- Moves the air in a robot vacuum cleaner: draws it in from above and throws it out into a spiral housing.
- Datum: top of the motor's shaft collar; z up.
- Shaft: 3.0 mm, knurled, stands 7.4 mm above the collar, which is 4.4 mm across. The motor's rotor, 34.6 mm across, ends 0.6 mm below the collar's top.
- Housing: cover at z 8.8 with a round inlet of 26 mm; side wall 29.4 mm from the axis at its nearest.
- Turns anticlockwise seen from above, at 20,000 rpm with 0.015 N m; the peak is 0.03 N m.
- About 2 kPa wanted.
- Filtered air, some fine dust; must run true.
- 200,000 a year.

At 20,000 rpm the pressure comes from the tip speed, so I use the housing's width: 56 mm across leaves 1.4 mm at the tightest point. The tips run at 59 m/s, and half of 1.2 × 59² is about 2 kPa, to be tested.

Nine vanes lean back from the turning direction. They start at a radius of 12.5 mm, at the inlet's edge, and end 0.7 mm below the cover. That cover closes them, so the wheel needs no shroud and comes out of a simple two-part tool.

Spin pulls the plain 1.6 mm disc hardest at the bore, with about 0.83 × 1,360 × 59² = 4 MPa. It bends the vanes more. They are 6.2 mm high and 1.3 mm thick at their outer ends, and three quarters of the pull there is square to them: 3 × 0.75 × 1,360 × 59² / 0.028 × 0.0062² / 0.0013 is about 11 MPa at the root. Both are little for glass-filled nylon, which bears about 100 MPa when damp.

The press on the shaft loads the bore far more. It stretches it by 0.032 / 2.97 = 1.08%, and in the 1.5 mm wall of the hub that is about 6,000 × 0.0108 × 0.82 = 53 MPa, half of what the damp nylon bears.

The bore is 2.97 mm and is pressed on the shaft until the hub meets the collar. The gate is on the hub's underside beside the collar, where its stub lies free; from there the wheel fills nearly evenly. The melt joins again on the hub's far side, and in glass-filled nylon such a seam bears only about 60% of what the rest does, here 60 MPa. The press's 53 MPa are too near that, so the bore must be opened to 2.98 mm: 0.02 / 2.98 = 0.67% makes about 6,000 × 0.0067 × 0.82 = 33 MPa. The hub then still grips the shaft with about 20 MPa, which at a friction of 0.2 holds about 0.4 N m against the peak of 0.03 N m. Pressed hubs are still to be tested for cracks.

Only 0.03 mm out of centre, the 8 g wheel pulls with about 1 N at 20,000 rpm. The press alone can shift it by 0.01 mm, which is a third of that. To run true, each wheel must be balanced on its motor's shaft before the cover goes on, by grinding a little off the disc's top near the rim, between the vanes.

The part in build123d (millimetres):

```python
"""Impeller. z = 0 is the disc's underside, 0.3 above the brief's datum; the hub reaches down to that datum."""

from math import copysign, cos, radians, sin
from build123d import *

DRAFT = 0.6
ROOT = 0.6
BODY_R = 175
IMPELLER_D = 56
BLADES = 9
IMPELLER_HUB = 0.3
FAN_COVER_Z = 51
IMPELLER_Z = 42.5


def rim(bearing, r, about=(0, 0)):
    return about[0] + r * sin(radians(bearing)), about[1] + r * cos(radians(bearing))


def disc(d, at=(0, 0)):
    with BuildSketch() as outline:
        with Locations(tuple(at)):
            Circle(d / 2)
    return outline.sketch


def poly(points, r=0):
    """An outline through points; a third number is that corner's radius."""
    turning = sum(a[0] * b[1] - b[0] * a[1] for a, b in zip(points, [*points[1:], points[0]]))
    with BuildSketch() as outline:
        Polygon(*[tuple(p[:2]) for p in points][:: 1 if turning > 0 else -1], align=None)
        for p in points:
            if radius := p[2] if len(p) > 2 else r:
                fillet(outline.vertices().sort_by_distance((p[0], p[1], 0))[0], radius)
    return outline.sketch


def pad(outline, z0, z1, draft=0, on=Plane.XY):
    """The outline extruded from z0 to z1; with draft it narrows toward z1."""
    way, solids = on.z_dir * (1 if z1 > z0 else -1), []
    for face in (on.offset(z0) * outline).faces():
        solid = Solid.extrude(face, way * abs(z1 - z0))
        sides = [side for side in solid.faces() if draft and abs(side.normal_at().dot(way)) < 0.5]
        solids.append(solid.draft(sides, Plane(on.offset(z0).origin, z_dir=way), draft) if draft else solid)
    return solids[0] if len(solids) == 1 else Part(solids)


def post(at, d, z0, z1, draft=0):
    return pad(disc(d, at), z0, z1, draft)


def edges_at(shape, z):
    return shape.edges().filter_by(lambda edge: all(abs(edge.position_at(t).Z - z) < 0.001 for t in (0, 0.3, 1)))


def rooted(solid, z, r=ROOT):
    """A wall, rib or boss that stands on the level z or hangs from it, with a fillet round its root."""
    plate = post((0, 0), 4 * BODY_R, z, z + copysign(1, z - solid.center().Z))
    whole = (plate + solid).solid()
    return whole.fillet(r, edges_at(whole, z).sort_by(SortBy.LENGTH)[:-1]) - plate


def turned(profile, first=None, last=None, at=(0, 0)):
    """A profile (r, z, corner) revolved about z, all round or between two bearings."""
    solid = revolve(Plane.XZ * poly(profile), Axis.Z, 360 if first is None else last - first, mode=Mode.PRIVATE).solid()
    return Pos(*at) * Rot(0, 0, 180 if first is None else 90 - last) * solid


r = IMPELLER_D / 2
with BuildPart() as impeller:
    add(turned([(1.484, -IMPELLER_HUB), (4, -IMPELLER_HUB), (4, 0), (r, 0), (r, 1.6), (7, 1.6), (3.6, 3), (3, 7), (1.484, 7)]))
    with BuildSketch() as blade:  # it leans back from the way it turns
        with BuildLine():
            ThreePointArc(rim(90, 12.5), rim(122, 19), rim(146, r - 0.3))
            Line(rim(146, r - 0.3), rim(150, r - 0.3))
            ThreePointArc(rim(150, r - 0.3), rim(127.5, 19), rim(98, 12.5))
            Line(rim(98, 12.5), rim(90, 12.5))
        make_face()
    vane = rooted(pad(blade.sketch, 1.6, FAN_COVER_Z - IMPELLER_Z - 0.7, DRAFT), 1.6) & post((0, 0), IMPELLER_D - 0.2, 0, 20, DRAFT)
    with PolarLocations(0, BLADES):
        add(vane)

result = impeller.part
```
